- The visible ring round the foot of an indoor robot. Pushed from any side, it must press on a rubber safety edge behind it, then spring back.
- Datum: the robot's axis at the floor.
- Rubber edge: outside radius 340 mm, from 34 to 52 mm high, with its outer corners rounded by 6 mm. It switches after 2 mm of squeeze and takes 8 mm more.
- Carried by four rubber mounts, 15 mm across, with M4 threads and tops 75 mm high. They stand at radius 292 mm, 40° and 130° to either side of the front, and give 12 mm each way.
- Six hexagon standoffs, 7 mm across flats, rise through the ring's height at radius 300 mm, 60°, 100° and 140° to either side of the front. The ring mustn't strike them as it moves.
- The cover above starts 79 mm high.
- Outside radius at most 380 mm.
- Hit by shoes, trolleys and door frames; seen by visitors.
- 300 a year.

The ring must be light, tough and smooth, and at 300 a year a piece this wide suits vacuum forming in 3 mm ABS. It is formed as a dish, and the middle is routed out. The side leans in 4° to leave the tool, and the upper edge is rounded by 26 mm.

The outside radius is 346 mm at the foot. Inside, that leaves 2.6 mm to the rubber at the lower end of its upright face and 2.2 mm at the upper end, so a push meets the rubber early but the ring doesn't rest on it.

The top flange ends at radius 316 mm. The standoffs reach to 304 mm, so the ring can move the full 12 mm. Only at the mounts do four tabs, 30 mm wide, run further in, to 282 mm, each with a 4.5 mm screw hole. The nearest standoff is 33 mm from a tab's side. The top is 78 mm high, 1 mm under the cover. Paint gives the colour.

The model, in CadQuery:

```python
"""Bumper ring."""

import math
import cadquery as cq

CLEAR = {3: 3.4, 4: 4.5, 5: 5.5, 6: 6.6, 8: 9}  # clearance holes, by thread


def sin(a):
    return math.sin(math.radians(a))


def cos(a):
    return math.cos(math.radians(a))


def tan(a):
    return math.tan(math.radians(a))


def around(r, angles):
    """Places on a circle, by their angles from the front."""
    return [(r * sin(a), -r * cos(a)) for a in angles]


WALL = 3
BUMPER_R, BUMPER_LOW, BUMPER_TOP, BUMPER_IN, BUMPER_ROUND, BUMPER_DRAFT = 346, 34, 78, 316, 26, 4
MOUNT_R = 292
MOUNT_ANGLES = (40, -40, 130, -130)
TAB_W = 30
MOUNTS = around(MOUNT_R, MOUNT_ANGLES)


def bumper_body(wall=0, low=BUMPER_LOW):
    def side(z):
        return BUMPER_R - wall - (z - BUMPER_LOW) * tan(BUMPER_DRAFT)
    top = BUMPER_TOP - wall
    return (
        cq.Workplane("XZ")
        .polyline([(0, low), (side(low), low), (side(top), top), (0, top)])
        .close()
        .revolve(360, (0, 0, 0), (0, 1, 0))
        .faces(">Z")
        .edges("%CIRCLE")
        .fillet(BUMPER_ROUND - wall)
    )


def bumper_opening():
    """The ring's inner edge, with a tab for each mount."""
    opening = cq.Workplane("XY").circle(BUMPER_IN).extrude(2 * BUMPER_TOP)
    tab = (
        cq.Workplane("XY")
        .box(2 * TAB_W, TAB_W, 6 * BUMPER_TOP)
        .edges("|Z")
        .fillet(8)
        .translate((MOUNT_R + TAB_W - 10, 0, 0))
    )
    for angle in MOUNT_ANGLES:
        opening = opening.cut(tab.rotate((0, 0, 0), (0, 0, 1), angle - 90))

    def at_tab(edge):
        c = edge.Center()
        return abs(math.hypot(c.x, c.y) - BUMPER_IN) < 0.01 and min(math.dist((c.x, c.y), at) for at in MOUNTS) < 2 * TAB_W

    return opening.edges("|Z").filter(at_tab).fillet(8)


ring = (
    bumper_body()
    .cut(bumper_body(WALL, 0))
    .cut(bumper_opening())
    .cut(cq.Workplane("XY").pushPoints(MOUNTS).circle(CLEAR[4] / 2).extrude(2 * BUMPER_TOP))
)

result = ring
```
